Each end of a robot's steering travel is sensed by an inductive switch, and I need the holder for it: two per robot, 600 a year.

Take the steel lug that it senses as the datum. The lug's end face is x = 0, with x pointing away from it, and the deck is z = 0. The lug is 30 mm wide and lies from z 33 to 46. The switch is an M12 × 1 barrel, 56 mm long, with two thin nuts 6 mm thick. It must point at the lug along x, 40 mm up, with its face at x = 2.5, and be adjustable.

A stop post beside the lug reaches x = 8, so keep everything but the switch beyond x = 15. The deck is 12 mm steel and is free from there to x = 70. There is no load but vibration and a tug on the cable. Splashes with ammonia get in.

A plain angle is enough, laser-cut from 4 mm 304 and folded once. Stainless needs no coating that the switch's nuts would crush.

The upright stands at x = 25, so the inner nut ends at x = 19, clear of the stop post. It is 54 mm high and 46 mm wide, with a 12.4 mm hole 40 mm above the deck. The barrel slides in that hole, and its two nuts set the 2.5 mm gap.

The foot points away from the lug and is 36 mm long. Two 6.6 mm holes take M6 screws into the deck, 24 mm out from the upright's face. They are 28 mm apart, so a key reaches each screw straight down beside the 12 mm barrel, and the bracket can be removed with the switch still set.

The part in build123d (millimetres):

```python
"""Switch bracket.

x = 0 is the upright's face toward the lug, 25 mm from the lug's end face, and z = 0 is the top of the deck.
DECK_Z, the deck's underside, and SWITCH_Z are heights above the floor; only SWITCH_Z - DECK_TOP, 40 mm, shapes the part.
"""

import math
from build123d import *

DECK_Z = 303
DECK_T = 12
DECK_TOP = DECK_Z + DECK_T
SWITCH_Z = 355
ANGLE_T = 4
FOOT_HOLES = (-14, 14)  # y of the foot's two screws
SWITCH_FOOT = 24
CLEAR = {3: 3.4, 4: 4.5, 5: 5.5, 6: 6.6, 8: 9, 10: 11, 12: 13.5}
HANG = (Align.CENTER, Align.CENTER, Align.MAX)


def heading(a, b):
    return math.degrees(math.atan2(b[1] - a[1], b[0] - a[0]))


def outline(*points):
    """A face through the points; a third number rounds that corner."""
    face = Face(Wire.make_polygon([p[:2] for p in points]))
    face = face if face.normal_at().Z > 0 else -face
    for u, v, radius in (p for p in points if len(p) == 3):
        face = face.fillet_2d(radius, [face.vertices().sort_by_distance((u, v, 0))[0]])
    return face


def beside(points, gap):
    """The open polyline moved to its left."""
    ways = [(Vector(b) - Vector(a)).normalized() for a, b in zip(points, points[1:])]
    lefts = [Vector(-w.Y, w.X) for w in (ways[0], *ways, ways[-1])]
    moved = [Vector(p) + (m + n) * (gap / (1 + m.dot(n))) for p, m, n in zip(points, lefts, lefts[1:])]
    return [(p.X, p.Y) for p in moved]


def folded(points, t, radius):
    """The section of a folded sheet, which lies to the left of the points."""
    far, near = beside(points, t), list(points)
    for k, (a, b, c) in enumerate(zip(points, points[1:], points[2:]), 1):
        turns_left = math.sin(math.radians(heading(b, c) - heading(a, b))) > 0
        near[k], far[k] = (*near[k], radius + t * turns_left), (*far[k], radius + t * (not turns_left))
    return outline(*near, *reversed(far))


def bore(points, d, plane=Plane.XY, depth=None):
    """Holes at the points of a plane: right through, or to a depth under it."""
    with Locations(*(plane.location * Pos(p) for p in points)):
        Cylinder(d / 2, depth or 2000, align=HANG if depth else Align.CENTER, mode=Mode.SUBTRACT)


def bracket(points, t, width, foot, radius=None):
    """A strip folded along the points of x and z, with two holes in the foot that it starts with."""
    with BuildPart() as strip:
        extrude(Plane.XZ * folded(points[::-1], t, radius or t), amount=width / 2, both=True)
        bore([(foot, y) for y in FOOT_HOLES], CLEAR[6], Plane.XY.offset(t), t)
    return strip.part


height = SWITCH_Z - DECK_TOP
with BuildPart() as angle:
    add(bracket([(SWITCH_FOOT + 12, 0), (0, 0), (0, height + 14)], ANGLE_T, 46, SWITCH_FOOT))
    bore([(0, height)], 12.4, Plane.YZ)

result = angle.part
```
